A small radial fan must stand upright on the deck of a mist sprayer and press its outlet against a foam seal overhead. Design what holds it. Origin on the deck's top under the fan's axis; x right, y forward, z up; mm.

- Fan: 180 g and 33 thick. Its flat back faces forward at y = 16.5; its inlet faces rearward and must stay open.
- Fan ears: 4.5 mm holes at x −41, z 128 and x 43, z 56, for M4 screws with nuts.
- Deck: tapped M4 at (±36, 36).
- The foam pushes the fan down with 6 N at y = 0.
- A tray's edge runs across at y = 20, z 90 to 92. It reaches forward from there, and dips to z 78.
- The basin above begins at z 146.
- Humid air; the fan runs whenever the robot sprays.
- 500 a year.

The fan's back is flat and faces forward, so one upright sheet against it leaves the inlet free. A foot bent forward reaches the deck's threads. That makes a plain angle, laser cut from 2 mm S235, bent once and powder coated.

- The upright is 104 mm wide, which takes in both ears. It is 137 mm high: 9 mm above the middle of the upper ear's hole, and 9 mm below the basin.
- It fills y = 16.5 to 18.5, so the tray's edge passes 1.5 mm in front of it. This is the tightest spot, and a 3 mm sheet would leave only 0.5 mm.
- The foot runs under the tray, 30 mm forward from the upright's middle. Its screws sit 17.5 mm in front of the upright, with room for a key.

Foam and fan press down with about 8 N, 17.5 mm behind the sheet. The bend sees 140 N·mm / 69 mm³ = 2 MPa, so the angle needs no ribs. All holes are 4.5 mm, which lets the fan be lined up with its seal.

The part in CadQuery (millimetres):

```python
"""Blower bracket. The origin lies on the deck's top, 86 mm in front of the brief's: the fan's axis is at y = RISER_Y here."""

import cadquery as cq

WALL = 3
LIGHT_Z = 267
RISER_Y = -86
BLOWER, BLOWER_T, BLOWER_EARS = (-22, RISER_Y, 366), 33, [(-41, 36), (43, -36)]
DECK_T = 4
BRACKET_W, BRACKET_T, BRACKET_FOOT, BRACKET_SCREWS = 104, 2, 30, [(-58, -50), (14, -50)]
CLEAR = {3: 3.4, 4: 4.5, 5: 5.5, 6: 6.6, 8: 9}
DECK_Z = LIGHT_Z + WALL
DECK_TOP = DECK_Z + DECK_T


def folded(back, front, top, t, length):
    """Angle of sheet of thickness t along X, with its outer faces at y = back and z = 0; inside radius t."""
    return (
        cq.Workplane("YZ")
        .moveTo(front, 0)
        .lineTo(back + 2 * t, 0)
        .tangentArcPoint((-2 * t, 2 * t))
        .lineTo(back, top)
        .lineTo(back + t, top)
        .lineTo(back + t, 2 * t)
        .tangentArcPoint((t, -t))
        .lineTo(front, t)
        .close()
        .extrude(length / 2, both=True)
    )


back = RISER_Y + BLOWER_T / 2
front = back + BRACKET_T / 2 + BRACKET_FOOT

bracket = folded(back, front, BLOWER[2] + 45 - DECK_TOP, BRACKET_T, BRACKET_W)

foot_holes = (
    cq.Workplane("XY")
    .pushPoints([(x - BLOWER[0], y) for x, y in BRACKET_SCREWS])
    .circle(CLEAR[4] / 2)
    .extrude(BRACKET_T)
)
ear_holes = (
    cq.Workplane("XZ")
    .pushPoints([(x, BLOWER[2] - DECK_TOP + z) for x, z in BLOWER_EARS])
    .circle(CLEAR[4] / 2)
    .extrude(100)
)

result = bracket.cut(foot_holes).cut(ear_holes)
```
